The last motor of a robot arm sits in the wrist, which bends 130° each way. Its two leads, each 4 mm thick, leave the wrist along the bending axis and cross to the forearm as a flat coil. This part leads them from the motor to the coil and turns with the wrist.

Heights are from the motor's flat side, along the bending axis:
- Lead outlet on the motor: 14 mm wide, 12 long and 2.5 high, its middle 10 mm off the axis. The leads start upward.
- Fixed steel bore: 34 mm, from 7 to 28 mm.
- Fixed cup for the coil: from 28 to 37.6 mm high, 34 mm radius. The leads lie in it one above the other.

The leads must not slip, rub on the steel bore or bend tighter than 12 mm at their centre. The place is dry and closed. Yearly need: 300.

The leads must change from rising along the axis to circling it, within a 34 mm bore. That calls for a curved groove wrapped round a cylinder, which powder printing in PA12 makes in one piece.

The body is 33.4 mm across and runs in the steel bore with 0.3 mm of play all round. The groove follows a quarter circle of 29.9 mm, laid round the body, and the tightest bend stays just above 12 mm. Its floor is 22.8 mm across, so leads that stay on it lie over 1 mm below the surface, clear of the steel. At 7.9 mm wide, it would squeeze the two 4 mm leads by only 0.1 mm, as the 0.2 mm gap between them closes first. Powder printing is true to about 0.3 mm, so the leads might then slip, or spring out and rub on the steel. The groove is therefore 7.4 mm wide, which squeezes them by 0.6 mm, and still by 0.3 mm if it prints 0.3 mm too wide.

A notch 14.4 mm wide sits astride the motor's outlet and turns the spool with the wrist. Above the bore a 22 mm hub carries the coil. It ends 0.4 mm below the cup's roof, so the spool is held without a screw. A 14 mm hole runs through the middle.

The model, in CadQuery:

```python
"""Lead spool."""

import math
import cadquery as cq

SERVO = {
    110: dict(frame=110, corner=146, body=104, brake=36, encoder=25, flange=12, pilot=95, circle=130, screw=8, shaft=19, length=45, key=6, end=(6, 8, 20), plugs=(20, 16)),
    80: dict(frame=80, corner=104, body=100, brake=36, encoder=24, flange=8, pilot=70, circle=90, screw=5, shaft=19, length=35, key=6, end=(6, 8, 20), plugs=(20, 16)),
    60: dict(frame=60, corner=80, body=72, brake=31, encoder=21, flange=7, pilot=50, circle=70, screw=4, shaft=14, length=28, key=5, plugs=(12, 12)),
    40: dict(frame=40, corner=53, body=50, brake=28, encoder=18, flange=5, pilot=30, circle=46, screw=3, shaft=8, length=16, key=3, end=(3, 3, 10), plugs=()),
}
FOREARM_TOP = 48
LEAD, LEAD_PITCH = 4, 4.2  # the J6 motor's two leads
SPOOL = dict(hub=22, groove=22.8, bore=14, play=0.6, grip=0.6)  # grip: how much narrower the groove is than both leads together
CUP = dict(radius=34, stretch=12, wall=1.3, height=9.6, width=78, screws=25)
TRUNNION = dict(bore=34, pilot=53, flange=71, thick=4, screws=(61, 4, 3))
OUTLET = (14, 12, 2.5)


def polar(radius, degrees, about=(0, 0)):
    return about[0] + radius * math.cos(math.radians(degrees)), about[1] + radius * math.sin(math.radians(degrees))


COIL_START = (SPOOL["groove"] + LEAD) / 2
MOTOR_SIDE = SERVO[40]["frame"] / 2
LEAD_FOOT, COIL_LEVEL = MOTOR_SIDE + OUTLET[2], FOREARM_TOP + 0.2 + LEAD_PITCH


def on_spool(degrees, above=0, radius=COIL_START):
    """A point of the quarter circle, wrapped round the spool, on which the leads rise from the outlet."""
    rise = COIL_LEVEL - LEAD_FOOT
    along, up = polar(rise + above, 180 - degrees, (rise, LEAD_FOOT))
    return cq.Vector(*polar(radius, math.degrees(along / COIL_START) - 90), up)


def make_lead_spool():
    """It stands on the motor's flat side, which is at z = 20, astride the outlet on -y, and runs in the steel bore; its groove grips both leads. z is the bending axis."""
    od, half = TRUNNION["bore"] - SPOOL["play"], (2 * LEAD - SPOOL["grip"]) / 2
    shoulder, top, edge = FOREARM_TOP - 0.3, FOREARM_TOP + CUP["height"] - 0.4, 0.5

    spool = (
        cq.Workplane("XY", origin=(0, 0, MOTOR_SIDE))
        .circle(od / 2)
        .extrude(shoulder - MOTOR_SIDE)
        .edges("%CIRCLE")
        .chamfer(edge)
        .faces(">Z")
        .workplane()
        .circle(SPOOL["hub"] / 2)
        .extrude(top - shoulder)
        .faces(">Z")
        .edges()
        .chamfer(edge)
        .faces(">Z")
        .workplane()
        .hole(SPOOL["bore"])
        .edges(cq.selectors.RadiusNthSelector(0))
        .chamfer(edge)
    )

    corners = [(-half, SPOOL["groove"] / 2), (-half, od / 2 + 2), (half, od / 2 + 2), (half, SPOOL["groove"] / 2)]
    sections = [cq.Wire.makePolygon([on_spool(a, *p) for p in corners], close=True) for a in range(-6, 91, 8)]
    groove = cq.Workplane(obj=cq.Solid.makeLoft(sections))

    outlet = (
        cq.Workplane("XY", origin=(0, -od / 4 - 3, MOTOR_SIDE))
        .rect(OUTLET[0] + 0.4, od / 2)
        .extrude(LEAD_FOOT + 0.3 - MOTOR_SIDE)
        .edges("|Z")
        .fillet(0.5)
    )
    return spool.cut(groove).cut(outlet)


result = make_lead_spool()
```
